- Job: the face on the underside of a press's top beam against which a jack pushes.
- The beam is two channels, 90 x 43 x 6 mm, back to back. Their webs are 82 mm apart and their flanges point outward, so flat undersides run from 41 to 84 mm either side of the centre line.
- Two 8 mm ribs cross the gap, centred 10 mm either side of the middle, flush with the undersides.
- The beam is held at points 252 mm either side of the middle.
- The jack's saddle bears at the centre on a 36 mm circle, with up to 118 kN. A locating ring, 50 mm outside, is fixed round it.
- The beam should stay below 260 MPa at that load.
- 3,000 a year; damp workshop.

Besides spreading the saddle's push, the plate can strengthen the beam. The moment at the middle is 118,000 × 504 / 4 = 14.9 kN·m, which would put 291 MPa into the channels alone. A 100 x 10 mm plate welded beneath them lowers this to 232 MPa.

Its length follows from where it stops. At 140 mm long it ends 70 mm from the middle, where the bare channels bear 59,000 × 182 / 51,070 = 210 MPa, less than at the centre.

The 100 mm width laps 9 mm under each channel and leaves 34 mm of flange beyond it for the weld and the torch. The locating ring has room all round.

The material is S355, laser cut as a plain rectangle, welded to channels and ribs, and coated with the beam.

The part in CadQuery (millimetres):

```python
"""Saddle plate, stood on end: X runs across the beam, Y through the thickness, and Z along the beam from one end of the plate, so the beam's middle is at Z = 70."""

import cadquery as cq

SADDLE_PLATE = (100, 10, 140)

result = cq.Workplane("XY").box(*SADDLE_PLATE, centered=(True, True, False))
```
